This part plugs the top of a motor's power outlet, where four wires of 1.8 mm come out in a row at 3.6 mm pitch, 0.5 mm behind the pocket's middle. The pocket is 7.4 x 16.4 mm and 5 mm deep, and its mouth flares to 8 x 17 mm over the top 0.5 mm; its front wall, 1.3 mm thick, has three windows 6 mm apart, each 1.8 mm wide and 2 mm high, centred 2.4 mm below the mouth. It must keep out water jets and oil from above and hold back liquid epoxy that is cast from below, and it is pushed in by hand, 20,000 times a year.

Pushing a tight rubber block into a pocket by hand is hard, so only a narrow band of it is tight. The nose is 0.3 mm smaller than the pocket on each side and finds its way in. About 1 mm up, a lip stands 0.45 mm oversize on each side and seals against resin from below and water from above. The rest of the block has the pocket's own size.

Three nubs, 0.5 mm proud, snap into the windows. They are ramped below and flat on top, so they slide in and do not slide out. The wire holes are 1.6 mm for 1.8 mm wires and leave 2 mm of rubber between them. Their row sits 0.5 mm away from the nubs, which leaves more rubber behind the nubs. Nitrile rubber resists oil, and moulding forms lip, nubs and holes together.

CAD program (FreeCAD, mm):

```python
"""Lead seal. Its nose is narrower than the pocket and rises to a sealing lip, which is drawn as moulded; three ramped nubs catch in the outlet's windows.
z = 0 is the pocket's floor, 5 below its mouth; Z points up to the mouth, and the front wall lies toward -X."""

import FreeCAD as App
import Part
from FreeCAD import Vector

outlet_size = (10, 19)
outlet_h = 13
outlet_wall = 1.3
latch_size = (1.8, 2)
latch_pitch = 6
latch_z = 10.6
seal_h = 5
seal_squeeze = 0.45
nub_h = 0.5
lead_d = 1.8
lead_pitch = 3.6
lead_grip = 0.2
lead_shift = 0.5
lead_ys = [(k - 1.5) * lead_pitch for k in range(4)]


def drilled(shape, places, d, z0, z1):
    return shape.cut([Part.makeCylinder(d / 2, z1 - z0, Vector(x, y, z0)) for x, y in places])


def rounded_rectangle(length, width, r, z):
    x, y = length / 2 - r, width / 2 - r
    centres = [(x, y), (-x, y), (-x, -y), (x, -y)]
    arcs = [
        Part.makeCircle(r, Vector(cx, cy, z), Vector(0, 0, 1), 90 * i, 90 * (i + 1))
        for i, (cx, cy) in enumerate(centres)
    ]
    edges = []
    for i, arc in enumerate(arcs):
        following = arcs[(i + 1) % 4]
        edges += [arc, Part.makeLine(arc.Vertexes[-1].Point, following.Vertexes[0].Point)]
    return Part.Wire(edges)


seal_size = (outlet_size[0] - 2 * outlet_wall, outlet_size[1] - 2 * outlet_wall)
nub_top = latch_z + latch_size[1] / 2 - 0.05 - outlet_h + seal_h

sections = []
for z, grow in ((0, -0.3), (0.9, seal_squeeze), (1.1, seal_squeeze), (1.5, 0), (seal_h - 0.3, 0)):
    length, width = [size + 2 * grow for size in seal_size]
    sections.append(rounded_rectangle(length, width, 0.6 + grow, z))
seal = Part.makeLoft(sections, True, True)

nub_w = latch_size[0] - 0.2
nubs = []
for k in (-1, 0, 1):
    points = [
        Vector(-seal_size[0] / 2 + x, k * latch_pitch - nub_w / 2, nub_top + z)
        for x, z in ((0, 0), (-nub_h, 0), (-nub_h, -0.5), (0, 0.1 - latch_size[1]))
    ]
    profile = Part.Face(Part.makePolygon(points + points[:1]))
    nubs.append(profile.extrude(Vector(0, nub_w, 0)))
seal = seal.fuse(nubs)
seal = drilled(seal, [(lead_shift, y) for y in lead_ys], lead_d - lead_grip, 0, seal_h)

result = seal
Part.show(result)
```
